When a robot's elbow runs away, a metal lug arrives with 52 J, and this part must stop it within about 9 mm, before a metal backstop is reached. Measure from the elbow's axis and from the radial plane where the lug's face lands: the lug spans radii 41 to 59 mm and is 21 mm tall, and a solid wall stands 22 mm behind the plane. The space between begins 40 mm out, ends 64 mm out at the plane and 74 mm out from 10 mm behind it, and is 33.5 mm high; its flat roof is solid only beyond a radius of 60 mm, as nearer in the lug's ring turns 1 mm above roof level, and has an M5 thread 66 mm out and 16 mm behind; the part goes in from below. The other end of travel is a mirror image, so 1,600 are needed a year.

The space gives 22 mm of length, so volume has to come from height and width. The buffer is milled from 22 mm polyurethane sheet of 60 Shore D and holds 10.6 cm³, which takes 52 / 10.6 = 4.9 J/cm³. I estimate 9 mm of crush and a peak of about 11 kN, since 52 J over 9 mm is 5.8 kN on average and the force climbs from nothing to nearly twice that; both are to be tested.

- **Nose.** It is 14 mm wide, from 46 to 60 mm out, and leaves about 6 mm or more on the inner side for the rubber to bulge.
- **Heel.** The outer side slopes out to a heel 26 mm wide against the solid wall, which keeps the block from buckling. The heel also takes the M5 screw in a 5.5 mm hole, beyond the lug's sweep.
- **Corners.** They have 1 mm radii at the nose and 4 mm at the heel.

The shape is the same above and below its middle plane, so one part turned over serves both ends.

CAD program (build123d, mm):

```python
"""J2 buffer."""

from collections import namedtuple
from build123d import *

J2_RANGE = 146
CLEAR = {2: 2.4, 2.5: 2.9, 3: 3.4, 4: 4.5, 5: 5.5, 6: 6.6}
Reducer = namedtuple("Reducer", "od pcd pilot pitch flange body length cup output out_pcd out_bolts bore seat_ring out_ring")
J2_GEAR = Reducer(93, 82, 56, 50.8, 17.5, 72, 40, 28, 53, 42, 12, 16, 60, 28)
Stop = namedtuple("Stop", "gear range lug track length thick slide screw dowel")  # half angle of the lug, width of its track; the buffer, and its way out; lengths of its screw and of the dowels
J2_STOP = Stop(J2_GEAR, J2_RANGE, 8, 20, 22, 22, 0, 30, 40)
BUFFER_NOSE, BUFFER_HEEL, BUFFER_R = (46, 60), 12, (1, 4)  # the nose's radii about the joint; corners of nose and heel


def buffer_bolt(stop):
    return BUFFER_NOSE[1] + BUFFER_HEEL / 2, stop.length - BUFFER_HEEL / 2


stop = J2_STOP

(inner, outer), heel = BUFFER_NOSE, BUFFER_NOSE[1] + BUFFER_HEEL
with BuildPart() as buffer:
    with BuildSketch() as plan:
        Polygon((inner, 0), (outer, 0), (heel, stop.length - BUFFER_HEEL), (heel, stop.length), (inner, stop.length), align=None)
        fillet([v for v in plan.vertices() if v.Y > 1], BUFFER_R[1])
        fillet([v for v in plan.vertices() if v.Y < 1], BUFFER_R[0])
    extrude(amount=stop.thick / 2, both=True)
    with Locations(buffer_bolt(stop)):
        Hole(CLEAR[5] / 2)

result = buffer.part
```
